This plate carries the controls in a machine's sloping desk. Measure from its middle, x right, y up the slope.

- Desk opening: 395.4 × 137.4. A ledge lies 1.5 below the desk's surface, open over 372 × 106, with M3 nuts at x 0 and ±178, y ±62.
- Display: frame 117 × 70 at (−112, 6.5); board fixings on 129 × 64.
- Key board: fixings at x −36, 40 and 116, y −44 and 46.
- Switch stems: seven columns from x −21.5 at 20.5 pitch, rows at y −5.5, 15 and 35.5, without the top row's fifth and seventh. Four more at y −32.5, x from −22.5 at 40.5 pitch, each with a 4 mm lamp at y −21.5.
- 22 mm buttons: stop (153.5, 30.5), power (148, −30). The power button switches 230 V mains.
- Protective earth: an M4 weld stud on the panel's back at (176, 0).

Both boards hang 8 below the upper face. A palm may hit the stop button with 100 N. A thin overlay covers the face. 400 a year.

The ledge's depth settles the thickness: 1.5 mm of DC01 lies flush with the desk. The outline is 393 × 135, which leaves 1.2 mm all round for coating and fitting. All openings are laser-cut in one pass, so display, keys and buttons keep their places relative to each other.

The six M3 screws are countersunk, but not flush. A full M3 countersink from a 3.4 mm hole is about 1.7 mm deep and would break through this sheet. I let the heads stand 0.7 mm proud, and the overlay needs holes round them.

Each switch stem gets a 13 mm hole, which leaves at least 7.5 mm of steel between neighbours in a row. Ten 4.2 mm holes take pressed stand-offs for the two boards. One of them leaves its place in the brief: at (40, 46) its centre would be 4 mm from the edge of a stem's hole, and a pressed M3 stand-off needs about 6, or the sheet bulges and grips it poorly. I put it at (60.5, 46), where the top row has no key and the nearest stem's hole is 16.5 mm away. The key board in the brief has no hole there, so I ask its designer to move that board's hole 20.5 mm to the right as well; this must be settled before the panel is made. The buttons have 22.3 mm holes. The stop button's centre is 22.5 mm from the ledge, which takes most of a blow close by. The earth stud is welded to the bare back; it is a separate part, which the program leaves out. The panel is then powder coated black, with the stud masked.

CAD program (CadQuery, mm):

```python
"""Control panel."""

import cadquery as cq

SIDES = (-1, 1)  # down and up the slope
CLEAR = {3: 3.4, 4: 4.5, 5: 5.5, 6: 6.6}  # ISO 273
SUNK_HEAD = 2.24  # ISO 10642, in diameters
STANDOFF_D = 4.2
SHEET = 1.5
PANEL_W = 393
PANEL_H = 135
PANEL_R = 1
PANEL_SCREW_AT = [(x, side * 62) for side in SIDES for x in (-178, 0, 178)]
PANEL_SCREW_RISE = 0.7
DISPLAY_AT = (-112, 6.5)
DISPLAY_FRAME = (117, 70)
DISPLAY_R = 3
DISPLAY_GAP = 0.3
DISPLAY_HOLES = (129, 64)
KEY_PITCH = 20.5
KEY_FIRST = (-21.5, -5.5)
KEY_HOLE = 13
KEY_ROWS, KEY_COLUMNS, KEY_BLANKS = range(3), range(7), ((2, 4), (2, 6))
KEY_AT = [(KEY_FIRST[0] + KEY_PITCH * column, KEY_FIRST[1] + KEY_PITCH * row) for row in KEY_ROWS for column in KEY_COLUMNS if (row, column) not in KEY_BLANKS]
RUN_KEYS = 4
RUN_KEY_FIRST = -22.5
RUN_KEY_PITCH = 40.5
RUN_KEY_Y = -32.5
LAMP_Y = -21.5
LAMP_D = 4
RUN_KEY_X = [RUN_KEY_FIRST + RUN_KEY_PITCH * k for k in range(RUN_KEYS)]
KEY_BOARD_AT = (40, 1)
KEY_BOARD_HOLES = (152, 90)
BUTTON_HOLE = 22.3
STOP_AT = (153.5, 30.5)
POWER_AT = (148, -30)


def span(size, middle=0):
    return middle - size / 2, middle + size / 2


def corners(width, height, centre=(0, 0)):
    return [(x, y) for x in span(width, centre[0]) for y in span(height, centre[1])]


KEY_BOARD_SCREWS = corners(*KEY_BOARD_HOLES) + list(zip((0, KEY_PITCH), span(KEY_BOARD_HOLES[1])))  # the upper middle one lies where the top row has no key
PANEL_STANDOFF_AT = corners(*DISPLAY_HOLES, DISPLAY_AT) + [(KEY_BOARD_AT[0] + x, KEY_BOARD_AT[1] + y) for x, y in KEY_BOARD_SCREWS]

display_window = (
    cq.Workplane("XY")
    .center(*DISPLAY_AT)
    .rect(DISPLAY_FRAME[0] + 2 * DISPLAY_GAP, DISPLAY_FRAME[1] + 2 * DISPLAY_GAP)
    .extrude(SHEET)
    .edges("|Z")
    .fillet(DISPLAY_R)
)

panel = (
    cq.Workplane("XY")
    .rect(PANEL_W, PANEL_H)
    .extrude(SHEET)
    .edges("|Z")
    .fillet(PANEL_R)
    .cut(display_window)
    .faces(">Z")
    .workplane(origin=(0, 0, 0))
    .pushPoints([STOP_AT, POWER_AT])
    .hole(BUTTON_HOLE)
    .pushPoints([(x, LAMP_Y) for x in RUN_KEY_X])
    .hole(LAMP_D)
    .pushPoints(KEY_AT + [(x, RUN_KEY_Y) for x in RUN_KEY_X])  # for the switches' stems
    .hole(KEY_HOLE)
    .pushPoints(PANEL_STANDOFF_AT)
    .hole(STANDOFF_D)
    .faces(">Z")
    .workplane(offset=PANEL_SCREW_RISE, origin=(0, 0, 0))
    .pushPoints(PANEL_SCREW_AT)
    .cskHole(CLEAR[3], SUNK_HEAD * 3, 90, depth=2 * SHEET)
)

result = panel
```
